The outlet needs an earth contact that makes before its live contacts, though all the plug's stabs are equally long.

Datum: x from the duct's middle, y from the stab's middle, z from the earth screws' axes.

- Stab: 3 mm thick, 20 mm along y, centred on x 36.5, coming down. Live contacts touch at z 30.9; touch at least 5 mm higher. Grip both faces with about 50 N and follow small sideways errors.
- Earth bar: tinned aluminium, inner face at x 51.5. Two M5 screws at y ±6.5 run through it toward the middle. A block 14 mm high, centred on them, fills the space to the casing and leaves 1.5 mm at the bar.
- Casing wall: x 40 to 41.5, top at z 29. Nuts inside it reach up to z 4.4.
- Room: x from 32.2, above z 36 from 31.4; 27 mm along y, up to z 45.5.

Design for 60 N at the contact and 22 kA for three cycles at 60 Hz. 2,000 a year.

One strip has to climb from the earth bar, cross the casing's wall and grip the stab. CuCr1Zr conducts well and is springy enough. It is laser-cut, 26 x 1.5 mm, bent five times, and tinned because it lies on aluminium.

The 39 mm² section carries 22,000 / 39 = 564 A/mm² in a fault. Over 0.05 s that heats it by about 100 K.

The foot is clamped between bar and block by both screws. From there the stem leans 2° off the bar, so its top can give toward the bar and follow the stab. The stem's top has 1.2 mm to the bar, but the strip beyond the wall stands only 40 - 39.5 = 0.5 mm from the casing, so the jaw follows errors of up to about 0.5 mm that way. The other way the lip sets the limit: a centred stab pushes its tip out to about x 31.7, which leaves 31.7 - 31.4 = 0.3 mm to the outlet's wall. Beyond the wall the strip drops into a loop whose return leg leans back to a waist of 1.9 mm. A 3 mm stab spreads it by 1.1 and is held on both faces. With 60 N, some 30 mm above the loop's bottom, the strip sees 60 × 30 / (26 × 1.5² / 6) = 185 MPa.

The waist lies at z 37.3, 6.4 mm above the live contacts, so earth makes first. A flared lip leads the stab in.

CAD program (FreeCAD, mm):

```python
"""Earth clip. It rises from the earth bar, reaches over the casing's wall and ends in a loop that grips the plug's earth stab from both sides.
x is as in the brief; the stab's middle is at y = 86 and the earth screws' axes are at z = 43."""

import FreeCAD as App
import Part
from FreeCAD import Vector
from math import cos, isclose, radians, tan

SHEET = 1.5
HEIGHT = 82
FOOT_Z = 8  # of the rails; the joint covers travel under them
TOP_Z = FOOT_Z + HEIGHT
WEB_X = 56  # inner face of the rails' webs
CORNER_R = 1  # of small blanks
FACE_Z = TOP_Z - SHEET  # top of the face panel
EARTH_T = 3
EARTH_X = WEB_X - SHEET - EARTH_T
CLIP_T, CLIP_R, CLIP_X, CLIP_Y = 1.5, 1.5, 38, (73, 99)
CLIP_TOP = FACE_Z - SHEET  # clear of the rail's lip and the shut door, so that it is free to give
BOND_HOLE = 5.5
BOND_Y = sum(CLIP_Y) / 2
BOND_Z = FOOT_Z + 35
BOND_PITCH = 13
BONDS = [(BOND_Y + side * BOND_PITCH / 2, BOND_Z) for side in (-1, 1)]
BLOCK_H = 14
CLIP_LEAN = 2  # the stem stands off the earth bar, so that the jaw can follow the stab
CLIP_DROP, CLIP_LOOP_R, CLIP_LEG, CLIP_PINCH = 31, 2, 27, 4.5  # a waist of 1.9: about 50 N on both faces of a 3 mm stab
CLIP_FLARE, CLIP_LIP = 25, 3.5
CLIP_MID = CLIP_R + CLIP_T / 2
CLIP_RISE = CLIP_TOP - CLIP_R - CLIP_T - BOND_Z - BLOCK_H / 2
# start (x, z), heading, thickness, folds
CLIP = ((EARTH_X - CLIP_T / 2, BOND_Z - BLOCK_H / 2), 90, CLIP_T, [
    BLOCK_H, (CLIP_LEAN, CLIP_R), CLIP_RISE / cos(radians(CLIP_LEAN)), (90 - CLIP_LEAN, CLIP_R),
    EARTH_X - CLIP_X - CLIP_T - 2 * CLIP_MID - CLIP_RISE * tan(radians(CLIP_LEAN)), (90, CLIP_R),
    CLIP_DROP, (-180 - CLIP_PINCH, CLIP_LOOP_R), CLIP_LEG, (CLIP_PINCH + CLIP_FLARE, CLIP_R), CLIP_LIP])


def turned(vector, angle):
    """The vector turned in the plane of x and z, from x toward z."""
    return App.Rotation(Vector(0, -1, 0), angle).multVec(vector)


def sheet_section(y, sheet):
    """The section of a folded sheet, in the plane of x and z at y."""
    start, heading, thickness, folds = sheet
    here, way = Vector(start[0], y, start[1]), turned(Vector(1, 0, 0), heading)
    left, sides = turned(way, 90), (thickness / 2, -thickness / 2)
    edges = [Part.LineSegment(*[here + left * side for side in sides]).toShape()]
    for fold in folds:
        if isinstance(fold, tuple):
            angle, radius = fold
            centre = here + left * ((radius + thickness / 2) * (1 if angle > 0 else -1))
            for side in sides:
                spoke = here + left * side - centre
                edges.append(Part.Arc(*[centre + turned(spoke, angle * part) for part in (0, 0.5, 1)]).toShape())
            here, way, left = centre + turned(here - centre, angle), turned(way, angle), turned(left, angle)
        else:
            for side in sides:
                edges.append(Part.LineSegment(here + left * side, here + left * side + way * fold).toShape())
            here = here + way * fold
    edges.append(Part.LineSegment(*[here + left * side for side in sides]).toShape())
    return Part.Face(Part.Wire(Part.sortEdges(edges)[0]))


clip = sheet_section(CLIP_Y[1], CLIP).extrude(Vector(0, CLIP_Y[0] - CLIP_Y[1], 0))
clip = clip.makeFillet(CORNER_R, [edge for edge in clip.Edges if isclose(edge.Length, CLIP_T, abs_tol=1e-6)])
for y, z in BONDS:
    clip = clip.cut(Part.makeCylinder(BOND_HOLE / 2, EARTH_X, Vector(0, y, z), Vector(1, 0, 0)))

result = clip
Part.show(result)
```
